Four of these wheel centres go on every toy wagon, 400,000 a year, each fixed for good on the end of a 2.4 mm steel axle whose last 6.5 mm is knurled to 2.55 mm. Taking the hub's inner face as datum, the axle reaches 8.5 mm in, the leg that carries it ends 0.4 mm before the datum and has a 2.75 mm hole, and a soft tyre with a 12 mm bore and a 5.4 mm wide bead sits centred at 6.3 mm. A child's pull of 70 N outward on hub or tyre must move neither, and nothing may stand out beyond 13 mm, so that the wheel stays within the wagon's overall width.

PP suits the press fit: the knurl opens the 2.35 mm bore by 0.2 mm, or 8.5%, which a brittle plastic might not survive. The bore is blind, so the axle bottoms at 8.5 mm and no steel end shows. A 5.2 mm boss round it covers the leg's hole and runs against the leg.

The tyre lies in a well 12.4 mm across and 5.4 mm wide, stretched by 0.4 mm. A 14.6 mm lip outside and a 14.2 mm flange inside lock it, since stretch alone wouldn't hold 70 N. A cone from 11.4 mm up to the flange opens the tyre as it is pressed on from the back.

The hub is injection moulded, with two slides for the well. The back is cored out to keep the boss, the wall under the well and the dish's floor between 1.3 and 1.6 mm. The lip's root is still 2.2 mm thick and the ring under the centre disc's edge 2.6 mm, so sink marks may show there. The outer face is dished, with a cap and six imitation bolts, and ends at 12 mm. The grip on the knurl has to be proved by pulling samples.

CAD program (CadQuery, mm):

```python
"""Hub. Along z, from the boss that meets the leg."""

from math import radians, tan
import cadquery as cq

EDGE_R = 0.4
FILLET = 0.6
DRAFT = 1
POCKET_DRAFT = 3
RELIEF_DRAFT = 15
AXLE_D = 2.4
AXLE_CHAMFER = 0.3
HUB_L, LIP_D = 12, 14.6
DISH_D, DISH_STEP_D, DISH_STEP, DISH_FLOOR_D, DISH_DEPTH = 13.2, 12, 0.5, 10, 3.2
DISC_D, DISC_H, CAP_D, CAP_H = 7.4, 1.3, 3, 0.8
BOLTS, BOLT_CIRCLE, BOLT_D, BOLT_H = 6, 5, 1.2, 1
LIP_T = 3
SEAT_D = 12.4
SEAT_W = 5.4
FLANGE_D, FLANGE_T, LEAD_D, LEAD_L = 14.2, 0.5, 11.4, 2  # inner flange, with a cone that opens the tyre
HUB_WALL, BOSS_D, BORE_DEPTH = 1.3, 5.2, 8.5
PRESS_FIT = 0.05


def rise(run, degrees):
    return run * tan(radians(degrees))


bore, seat, lead = (AXLE_D - PRESS_FIT) / 2, SEAT_D / 2, AXLE_CHAMFER
dish, lip, step = HUB_L - DISH_DEPTH, HUB_L - LIP_T, HUB_L - DISH_STEP
web, disc, flange = dish - HUB_WALL, dish + DISC_H, lip - SEAT_W
back = flange - FLANGE_T - LEAD_L
section = (
    cq.Sketch()
    .polygon([
        (0, BORE_DEPTH), (bore, BORE_DEPTH), (bore, lead), (bore + lead, 0), (BOSS_D / 2, 0),  # blind bore and boss
        (BOSS_D / 2 + rise(web, DRAFT), web), (seat - HUB_WALL - rise(web - back, DRAFT), web), (seat - HUB_WALL, back),  # hollow back
        (LEAD_D / 2, back), (FLANGE_D / 2, back + LEAD_L), (FLANGE_D / 2, flange),  # cone and flange
        (seat, flange), (seat, lip), (LIP_D / 2, lip), (LIP_D / 2 - rise(LIP_T, DRAFT), HUB_L),  # well and lip
        (DISH_D / 2, HUB_L), (DISH_D / 2 - rise(DISH_STEP, RELIEF_DRAFT), step), (DISH_STEP_D / 2, step), (DISH_FLOOR_D / 2, dish),  # dish
        (DISC_D / 2 + rise(DISC_H, POCKET_DRAFT), dish), (DISC_D / 2, disc), (0, disc),  # centre disc
        (0, BORE_DEPTH),
    ])
    .vertices()
    .filter(lambda v: min(abs(v.Y - web), abs(v.Y - dish), abs(v.X - seat)) < 0.01)
    .fillet(EDGE_R)
    .reset()
)
hub = cq.Workplane("XZ").placeSketch(section).revolve(360, (0, 0, 0), (0, 1, 0))

# Centre cap and imitation wheel bolts
cap = (
    cq.Workplane("XY", origin=(0, 0, disc))
    .circle(CAP_D / 2)
    .extrude(CAP_H)
    .faces(">Z")
    .edges()
    .fillet(FILLET)
)
bolts = (
    cq.Workplane("XY", origin=(0, 0, disc))
    .polarArray(BOLT_CIRCLE / 2, 0, 360, BOLTS)
    .circle(BOLT_D / 2)
    .extrude(BOLT_H)
    .faces(">Z")
    .edges()
    .fillet(EDGE_R)
)

result = hub.union(cap).union(bolts)
```
